This part hangs a swivel drive from a gantry and feeds it air. Datum: middle of its face on the drive, X along the drive, Z away from it.

- Gantry: two faces at 45°, meeting at Z 145. On each, 102 from that corner: M8 on 110 × 120, 10 mm sleeves at Y ±60.
- Drive: M10 screws at (±88, ±11), two in 14 mm sleeves; air at (93, ±34).
- Air distributor on the drive: 130 × 90 × 17.9, tower 62 × 49 to Z 74, feeds at X −43, −13, 13, 25, Y ±32.5.
- All feeds open on the −X face, Y ±32.5, at 117, 95.8, 74.6, 45.5 and (drive) 31 from the corner. Those at X −43 and −13 and the drive's also open on both flanks, Y ±45, at X −45, −15 and 71.4, Z 24.5, 24.5 and 29.7. M4 plugs shut these openings.
- G1/8 throttles on the +X face, 132 from the corner, Y ±32.5. They stand 26 mm out, so the gantry must leave them room.
- Connector block at Y −45: M3 at X 1.5 and 53.5, Z 29.1; cables at (31, 36).
- Cable cover, 50 wide: M4 at X −46 and 55, Z 35.
- 9,000 N pull; 300 a year.

The two gantry faces and the drive's face make a wedge, so I saw one from 6061-T6, mill it all round and hard anodise it.

Pockets 25 mm deep on both flanks leave a web 90 wide and rims 17.5 thick, which carry the M8 threads right through. A notch 18 deep takes the distributor with 0.1 mm to spare, so the wedge seats on the drive. A slot 51 wide clears the tower by 1 mm a side; its 19.5 mm walls hold the air drillings.

Those drillings are the hard part. A 3.3 mm drill from the outer face would have to go 18 diameters deep or more to reach the feeds. Each port therefore goes 38 mm deep, and a wider riser, 5.5 to 11 mm, slants up from the feed to meet it. None is deeper than 12.5 diameters.

The M10 heads sit at Z 24. The pull puts 9,000 / (4 × 58) = 39 MPa in them.

The model, in CadQuery:

```python
"""Base."""

import cadquery as cq
from math import hypot, radians, sqrt, tan

ROOT2 = sqrt(2)
LEAD_IN = 0.5
# threads: diameter, pitch, core
M3 = (3, 0.5, 2.5)
M4 = (4, 0.7, 3.3)
M8 = (8, 1.25, 6.8)
G1_8 = (9.728, 0.907, 8.8)  # ISO 228
BASE_SCREWS = [(88, 11), (-88, -11), (88, -11), (-88, 11)]  # the first two pass through centring sleeves
WEDGE_W, WEDGE_END, WEDGE_ARC_R, WEDGE_EDGE = 140, 131, 300, 2
WEB_Y, POCKET_R = 45, 4.5
FIXING_Y = 60
RISE, CROWN, RIM, POCKET_TOP = 145, 141.3, 17.5, 114
NOTCH_W, NOTCH_DEPTH = 130.4, 18
FIXING_MIDDLE, FIXING_PITCH = 102, 110
SLEEVE_D, SLEEVE_SEAT = 10, 3
SLOT_W, SLOT_FLOOR = 51, 35
WINDOW, WINDOW_R = (-33, 44.5), 7
FEED_Y = 32.5
PORTS_S = (117, 95.8, 74.6, 45.5, 31)  # from the corner where the gantry faces meet: four distributor channels and the drive, in each row on the -X face
PORT_DEPTH, PORT_OVERLAP = 38, 2  # M4 ports, since the core drill of an M3 doesn't reach the risers
TOOL_FEEDS = [(-43, FEED_Y, 5.5), (-13, FEED_Y, 5.5), (13, FEED_Y, 5.5), (25, FEED_Y, 6.5)]
DRIVE_FEED = (93, 34, 11)
THROTTLE_AT = (71.4, 29.7)  # x and z where a throttle's drilling meets the drive's riser
FLOOR_PLUGS = [(-45, 24.5), (-15, 24.5), THROTTLE_AT]  # x and z; none lies under the connector block
CABLE_HOLE = (31, 36)
BASE_SCREW_SEAT, BASE_SLEEVE = 24, (14, 8)
BASE_POCKET_X, BASE_POCKET_Y, BASE_POCKET_DEPTH, BASE_POCKET_R = (78, 104, 118), (22, 40), 18, 6.5  # round the screw bosses and the drive's feeds
HOOD_SCREWS_X = (-46, 55)
GROMMET_D = 12
GROMMET_WALL = 6
GROMMET_RECESS = 14.5
BLOCK_AT = (27.5, 18.5)
BLOCK_SCREWS = [(26, 10.6), (-26, 10.6)]
STANDING = (True, True, False)
UP, DOWN = (0, 0, 1), (0, 0, -1)
JIG_POINT = 118  # a twist drill's point, which cuts into the drilling that it meets


def drilling(at, along, d, depth, deep=False, lead=0, thread_d=None, thread_depth=0):
    """The cutter for one hole, from its mouth into the part."""
    widest = thread_d or d
    edge = [(0, 0), (widest / 2 + lead, 0)]
    if lead:
        edge.append((widest / 2, lead))
    if thread_d:
        edge += [(widest / 2, thread_depth), (d / 2, thread_depth)]
    edge.append((d / 2, depth))
    edge.append((0, depth + (d / 2 / tan(radians(JIG_POINT / 2)) if deep else 0)))
    cutter = cq.Workplane("XZ").polyline(edge).close().revolve(360, (0, 0), (0, 1))
    place = cq.Location(cq.Plane(cq.Vector(at), None, cq.Vector(along)))
    return cutter.val().moved(place * cq.Location((0, 0, 0), (0, 0, 1), 17))


def tapped(at, along, thread, length, depth=None, lead=0, deep=False):
    d, pitch, core = thread
    return drilling(at, along, core, depth or length + 3 * pitch, deep, lead, d, length)


def beyond(at, along, distance):
    return (cq.Vector(at) + cq.Vector(along) * distance).toTuple()


def rounded(corners, radius):
    return cq.Sketch().polygon(corners + corners[:1]).vertices().fillet(radius)


def both_sides(half):
    return half + [(-x, y) for x, y in reversed(half)]


def on_face(side, s, y):
    """A place on the outer face toward side * X, s from the corner where the gantry faces meet, and the way into that face."""
    return (side * s / ROOT2, y, RISE - s / ROOT2), (-side / ROOT2, 0, -1 / ROOT2)


def from_corner(side, x, z):
    """How far from the corner where the gantry faces meet, along that face, a place inside the wedge lies."""
    return (RISE - z + side * x) / ROOT2


def wedge_plan():
    x, y = WEDGE_END - WEDGE_ARC_R + sqrt(WEDGE_ARC_R**2 - (WEDGE_W / 2) ** 2), WEDGE_W / 2
    return (
        cq.Workplane("XY")
        .moveTo(x, -y)
        .threePointArc((WEDGE_END, 0), (x, y))
        .lineTo(-x, y)
        .threePointArc((-WEDGE_END, 0), (-x, -y))
        .close()
    )


def side_pocket(overrun=20):
    tip = RISE - RIM * ROOT2
    return rounded(both_sides([(tip + overrun, -overrun), (tip - POCKET_TOP, POCKET_TOP)]), POCKET_R)


def fixing_holes():
    """On each outer face: four threads through the rims, and two H7 seats for centring sleeves."""
    places = [on_face(side, FIXING_MIDDLE + k * FIXING_PITCH / 2, y) for side in (-1, 1) for k in (-1, 1) for y in (-FIXING_Y, FIXING_Y)]
    sleeve_seats = [on_face(side, FIXING_MIDDLE, y) for side in (-1, 1) for y in (-FIXING_Y, FIXING_Y)]
    through = RIM + 2 * M8[1]
    return [
        *[tapped(at, way, M8, through, through + 0.5, LEAD_IN) for at, way in places],
        *[drilling(at, way, SLEEVE_D, SLEEVE_SEAT, lead=0.3) for at, way in sleeve_seats],
    ]


def wedge_body():
    body = (
        cq.Workplane("XZ")
        .polyline([(-RISE, 0), (RISE, 0), (0, RISE)])
        .close()
        .extrude(WEDGE_W / 2, both=True)
        .intersect(wedge_plan().extrude(RISE))
        .intersect(cq.Workplane("YZ").center(0, CROWN - WEDGE_ARC_R).circle(WEDGE_ARC_R).extrude(RISE, both=True))
        .edges("|X")
        .edges("<Z")
        .chamfer(WEDGE_EDGE)
    )
    for side in (1, -1):
        body = body.cut(
            cq.Workplane("XZ", origin=(0, -side * WEB_Y, 0)).placeSketch(side_pocket()).extrude(side * WEDGE_W)
        )
    return body.cut(cq.Workplane("XY").box(NOTCH_W, WEDGE_W, NOTCH_DEPTH, centered=STANDING))


TOP_PORTS = [on_face(-1, s, side * FEED_Y) for s in PORTS_S for side in (-1, 1)]
RISERS = [((x, side * y, z), d) for feeds, z in ((TOOL_FEEDS, NOTCH_DEPTH), ([DRIVE_FEED], 0)) for x, y, d in feeds for side in (-1, 1)]
FLOOR_PORTS = [((x, side * WEB_Y, z), (0, -side, 0)) for x, z in FLOOR_PLUGS for side in (-1, 1)]
THROTTLE_PORTS = [on_face(1, from_corner(1, *THROTTLE_AT), y) for y in (-FEED_Y, FEED_Y)]
FRONT_FLOOR, WEB_T = (0, 1, 0), WEB_Y - SLOT_W / 2
CABLE_MOUTH = (CABLE_HOLE[0], -WEB_Y, CABLE_HOLE[1]), FRONT_FLOOR


def riser(feed, d, port):
    """From the feed to the foot of the port. It starts outside the face, where the drill first meets the slope."""
    x, _, z = beyond(*port, PORT_DEPTH - PORT_OVERLAP)
    run, rise = x - feed[0], z - feed[2]
    length, early = hypot(run, rise), d / 2 * abs(run / rise)
    along = (run / length, 0, rise / length)
    return drilling(beyond(feed, along, -early), along, d, round(early + length), deep=True)


def base_holes():
    holes = fixing_holes()
    holes += [riser(feed, d, port) for (feed, d), port in zip(RISERS, TOP_PORTS)]
    holes += [tapped(*port, M4, 6, PORT_DEPTH, deep=True) for port in TOP_PORTS]
    holes += [tapped(*port, M4, 5.5, WEB_Y - FEED_Y + 0.5) for port in FLOOR_PORTS]
    for at, way in THROTTLE_PORTS:
        holes += [tapped(at, way, G1_8, 8, lead=LEAD_IN), drilling(at, way, 6, from_corner(-1, *THROTTLE_AT) + 3.5)]
    return holes + [
        *[drilling((x, y, 0), UP, 11, SLOT_FLOOR + 0.5) for x, y in BASE_SCREWS],
        *[drilling((x, y, SLOT_FLOOR), DOWN, 18, SLOT_FLOOR - BASE_SCREW_SEAT) for x, y in BASE_SCREWS],
        *[drilling((x, y, 0), UP, BASE_SLEEVE[0], BASE_SLEEVE[1] / 2 + 0.3, lead=LEAD_IN) for x, y in BASE_SCREWS[:2]],
        *[tapped((x, 0, SLOT_FLOOR), DOWN, M4, 8.5, deep=True) for x in HOOD_SCREWS_X],
        *[tapped((BLOCK_AT[0] + x, -WEB_Y, BLOCK_AT[1] + z), FRONT_FLOOR, M3, 6) for x, z in BLOCK_SCREWS],
        drilling(*CABLE_MOUTH, GROMMET_RECESS, WEB_T - GROMMET_WALL, lead=LEAD_IN),
        drilling(*CABLE_MOUTH, GROMMET_D, WEB_T + 0.5),
    ]


def base_window():
    return (
        cq.Workplane("XY", origin=(sum(WINDOW) / 2, 0, 0))
        .box(WINDOW[1] - WINDOW[0], SLOT_W, SLOT_FLOOR, centered=STANDING)
        .edges("|Z")
        .fillet(WINDOW_R)
    )


def base_pocket(end):
    (near, boss, far), (inner, outer) = BASE_POCKET_X, BASE_POCKET_Y
    half = [(far, outer), (boss, outer)] if end > 0 else [(far, outer), (near, outer), (near, inner), (boss, inner)]
    return rounded([(end * x, y) for x, y in half + [(x, -y) for x, y in reversed(half)]], BASE_POCKET_R)


base = (
    wedge_body()
    .cut(cq.Workplane("XY", origin=(0, 0, SLOT_FLOOR)).box(2 * RISE, SLOT_W, RISE, centered=STANDING))
    .cut(base_window())
)
for end in (1, -1):
    base = base.cut(cq.Workplane("XY").placeSketch(base_pocket(end)).extrude(BASE_POCKET_DEPTH))
for hole in base_holes():
    base = base.cut(cq.Workplane(obj=hole), clean=False)

result = base
```
